Two of the four rotors on a palm-sized camera quadcopter turn anticlockwise seen from above, and each must lift 18 g at 21,000 rpm on no more than 0.8 mN m. The motor's plain steel shaft is 0.8 mm thick and ends 8 mm above the can's top face, the datum; the housing round the can rises to 1.1 mm within a 3.8 mm radius, the body under the parked blades reaches 4 mm, and the disc may be up to 60 mm across. Blades will strike walls and fingers, owners replace them by hand, and 400,000 are wanted a year.

Blades that hit fingers should bend, so the material is PP, injection moulded in one piece with its hub.

The disc is 54 mm across. At full thrust, air passes through it at √(0.177 / (2 × 1.2 × 0.00229)) = 5.7 m/s. A pitch of 32 mm at 350 turns a second advances 11.2 m/s, which leaves the blades a positive angle to the air. They are twisted to that pitch, with less twist near the hub, and cambered. Seen from above, they are up to 7.3 mm wide. Thickness along the middle falls from 1 mm at the hub to 0.7 mm at the tip. Both edges are blunt as drawn: the sections thin to 0.08 mm only at 4.6 mm from the middle, and the outline cuts them sooner, where they are still 0.4 mm thick at the widest point and 0.7 mm at the tip. That adds drag, and driving the air down already takes 0.177 × 5.7 = 1.0 W of the 1.8 W that 0.8 mN m gives at 21,000 rpm. Before the mould is cut, the sections must be redrawn to thin to 0.3 mm at the outline itself. Whether the 0.8 W that is left then covers the blades' drag is still open: a sample of the new shape must be run at 21,000 rpm, and its lift and torque measured against 18 g and 0.8 mN m.

The hub is 4.1 mm across and domed, on a narrower stem. Its blind bore is 0.75 mm, so it grips the shaft by 0.05 mm over a length of 4.5 mm, above a short lead-in. It needs no screw and pulls off by hand. With the bore's end on the shaft's tip, the stem starts 3 mm above the can, clear of the housing.

CAD program (FreeCAD, mm):

```python
"""Propeller CCW. The foot of its stem is z = 0, 3 mm above the can's top face."""

import math
import FreeCAD as App
import Part
from FreeCAD import Vector

PROP_D = 54
PROP_PITCH = 32
HUB_D, HUB_BORE, HUB_GRIP, HUB_H, BLADE_Z = 4.1, 0.75, 5, 5.8, 3.6  # bore and heights
PLANFORM = [(2, 1.6), (6.5, 2.9), (12, 3.6), (18, 3.5), (22.5, 2.8), (25.8, 1.6)]  # radius, half chord; alike on both edges


def blade_line(x, face):
    """Three points across the blade at radius x: its top (1), mean line (0) or underside (-1), twisted to the pitch, cambered, and thinning toward y = -4.6 and 4.6, which lie outside the planform."""
    slope, thick = PROP_PITCH / (2 * math.pi) * x / (x * x + 25), 1 - 0.3 * (2 * x / PROP_D) ** 2
    return [Vector(x, y, BLADE_Z + slope * y - 0.03 * y * y + face * (0.04 if y else thick / 2)) for y in (-4.6, 0, 4.6)]


def spline(points):
    """Edge of a smooth curve through the points."""
    curve = Part.BSplineCurve()
    curve.interpolate(points)
    return curve.toShape()


def line(start, end):
    """Straight edge between two points."""
    return Part.LineSegment(start, end).toShape()


BLADE_STATIONS = [-28 + 3.5 * k for k in range(17)]
spin = 1

sections = []
for x in BLADE_STATIONS:
    top, under = (blade_line(x, face) for face in (1, -1))
    sections.append(Part.Wire([spline(top), line(top[-1], under[-1]), spline(under), line(under[0], top[0])]))
blades = Part.makeLoft(sections, True, False, False, 8)

# planform of both blades
points = [(r, -w) for r, w in PLANFORM] + [(PROP_D / 2, 0)] + PLANFORM[::-1]
one, other = ([Vector(way * x, way * y, 0) for x, y in points] for way in (1, -1))
outline = Part.Wire([spline(one), line(one[-1], other[0]), spline(other), line(other[-1], one[0])])
blades = blades.common(Part.Face(outline).extrude(Vector(0, 0, HUB_H + 2)))

# domed hub on a stem
hub_r = HUB_D / 2
profile = [
    Vector(0, 0, HUB_H),
    Vector(0, 0, 0),
    Vector(1.3, 0, 0),
    Vector(1.4, 0, BLADE_Z - 1.6),
    Vector(hub_r, 0, BLADE_Z - 0.8),
    Vector(hub_r, 0, HUB_H - hub_r),
]
dome_mid = Vector(hub_r * math.cos(math.pi / 4), 0, HUB_H - hub_r + hub_r * math.sin(math.pi / 4))
dome = Part.Arc(profile[-1], dome_mid, profile[0]).toShape()
hub_wire = Part.Wire([line(a, b) for a, b in zip(profile, profile[1:])] + [dome])
hub = Part.Face(hub_wire).revolve(Vector(0, 0, 0), Vector(0, 0, 1), 360)
prop = blades.fuse(hub).removeSplitter()

# blind bore with a lead-in, 0.05 tight on the shaft
bore_wire = Part.makePolygon([
    Vector(0, 0, 0),
    Vector(HUB_BORE / 2 + 0.25, 0, 0),
    Vector(HUB_BORE / 2, 0, 0.5),
    Vector(HUB_BORE / 2, 0, HUB_GRIP),
    Vector(0, 0, HUB_GRIP),
    Vector(0, 0, 0),
])
prop = prop.cut(Part.Face(bore_wire).revolve(Vector(0, 0, 0), Vector(0, 0, 1), 360))

if spin < 0:
    prop = prop.mirror(Vector(0, 0, 0), Vector(0, 1, 0))

result = prop
Part.show(result)
```
